- Closes the top of a drink tap's valve, guides its stem and carries its lever.
- Datum: the tap body's shoulder, 23.6 mm in diameter, on the valve's axis.
- Body: a spigot with a 20 x 1.5 thread, up to +4.6 mm.
- Valve cup: a rim 18.4 mm in diameter and 1.8 mm thick lies on the spigot. It needs 15 to 30% of squeeze.
- Stem: 6 mm in diameter, with an 8.4 mm shoulder that stands at +2 mm when shut. Its lift must end at 4 mm.
- Spring: 11.5 mm outside, round the stem, pushing up with 10 to 18 N.
- Lever: two cams, 15.4 mm over both, with their feet at +9.6 mm. They need 0.6 mm of play and rock up to 5.7 mm ahead of the axis.
- Worst case: the cams press down with 300 N while the stem pushes up with 260 N.
- Tightened by hand. Yearly number: 100,000.

Most heights follow from the neighbours. A ceiling at 6 mm stops the stem's shoulder after 4 mm of lift. It also leaves 1.4 mm for the cup's 1.8 mm rim, a squeeze of 22%. The skirt meets the body's shoulder, so tightening harder can't crush the rim further. The flat top at 9 mm gives the cams their 0.6 mm of play.

That leaves a 3 mm ceiling between cams and stem. Their opposed pushes largely cancel in it, but the thread still takes a tilting moment of 300 × 5.7 = 1,700 N mm. The hole is 6.3 mm wide, which guides the 6 mm stem with 0.15 mm all round.

The bonnet is moulded in ABS, parted at its widest edge of 25 mm, and chrome plated. Eight shallow grip marks open toward the skirt's end, so they draw from the mould. Our moulding shop has no unscrewing cores, so the inner thread is cut before plating.

The model, in CadQuery:

```python
"""Bonnet."""

from math import radians, tan
import cadquery as cq

BODY_R = 11.8
SPIGOT_D = 20
SPIGOT_THREAD_Z = 0.9
SPIGOT_TURNS = 2
PITCH, THREAD_DEPTH, THREAD_CREST, THREAD_PLAY = 1.5, 0.7, 0.3, 0.15  # a 60 degree form for moulding, shallower than ISO metric
BONNET_R, BONNET_H, BONNET_EDGE, BONNET_FLAT, CEILING = 12.5, 9, 8, 10.5, 6
GRIPS, GRIP_H, GRIP_W, GRIP_DEPTH, GRIP_TURN = 8, 4.6, (3.4, 2.2), 0.4, 15
DRAFT = tan(radians(0.6))
STEM_D = 6
STEM_PLAY = 0.3


def outline(*corners):
    """A polygon as a sketch; a corner's third number is its radius."""
    points = [c[:2] for c in corners]
    sketch = cq.Sketch().polygon(points + points[:1])
    for u, v, radius in (c for c in corners if len(c) == 3):
        sketch = sketch.vertices(cq.selectors.NearestToPointSelector((u, v, 0))).fillet(radius).reset()
    return sketch


def thread(d, start, turns, play=0):
    """Half turns of a right-hand thread about z, from +y at the height start; with play, the groove that it runs in."""
    root, crest, top = d / 2 - THREAD_DEPTH - 0.1, d / 2 + play, (THREAD_CREST + play) / 2
    foot = top + (crest - root) * tan(radians(30))
    half = (
        cq.Workplane("XZ")
        .polyline([(root, -foot), (crest, -top), (crest - 2 * top * DRAFT, top), (root, foot)])
        .close()
        .sweep(cq.Workplane(obj=cq.Wire.makeHelix(PITCH, PITCH / 2, d / 2)), isFrenet=True)
        .val()
    )
    return [
        half.moved(cq.Location((0, 0, start + k * PITCH / 2), (0, 0, 1), 90 + 180 * k))
        for k in range(round(2 * turns))
    ]


def thread_bore(d):
    return d / 2 - THREAD_DEPTH + THREAD_PLAY


threaded = True

hole, bore = (STEM_D + STEM_PLAY) / 2, thread_bore(SPIGOT_D)
groove = thread(SPIGOT_D, SPIGOT_THREAD_Z - 2 * PITCH, SPIGOT_TURNS + 2.5, THREAD_PLAY)
grip = (
    cq.Workplane("XZ", origin=(0, -(BODY_R - GRIP_DEPTH), 0))
    .transformed(rotate=(3, 0, 0))
    .polyline([(-GRIP_W[0] / 2, -0.5), (GRIP_W[0] / 2, -0.5), (GRIP_W[1] / 2, GRIP_H), (-GRIP_W[1] / 2, GRIP_H)])
    .close()
    .extrude(2)
)
bonnet = (
    cq.Workplane("XZ")
    .placeSketch(
        outline((bore + THREAD_DEPTH, 0), (BODY_R + 0.1, 0, 0.3), (BONNET_R, BONNET_EDGE, 0.6), (BONNET_FLAT, BONNET_H, 3),
                (hole, BONNET_H), (hole, CEILING), (bore, CEILING), (bore + CEILING * DRAFT, THREAD_DEPTH))
    )
    .revolve(360, (0, 0, 0), (0, 1, 0))
)
for k in range(GRIPS):
    bonnet = bonnet.cut(grip.rotate((0, 0, 0), (0, 0, 1), GRIP_TURN + k * 360 / GRIPS))
if threaded:  # cut after moulding, for want of an unscrewing core
    bonnet = bonnet.cut(cq.Workplane().newObject(groove))

result = bonnet
```
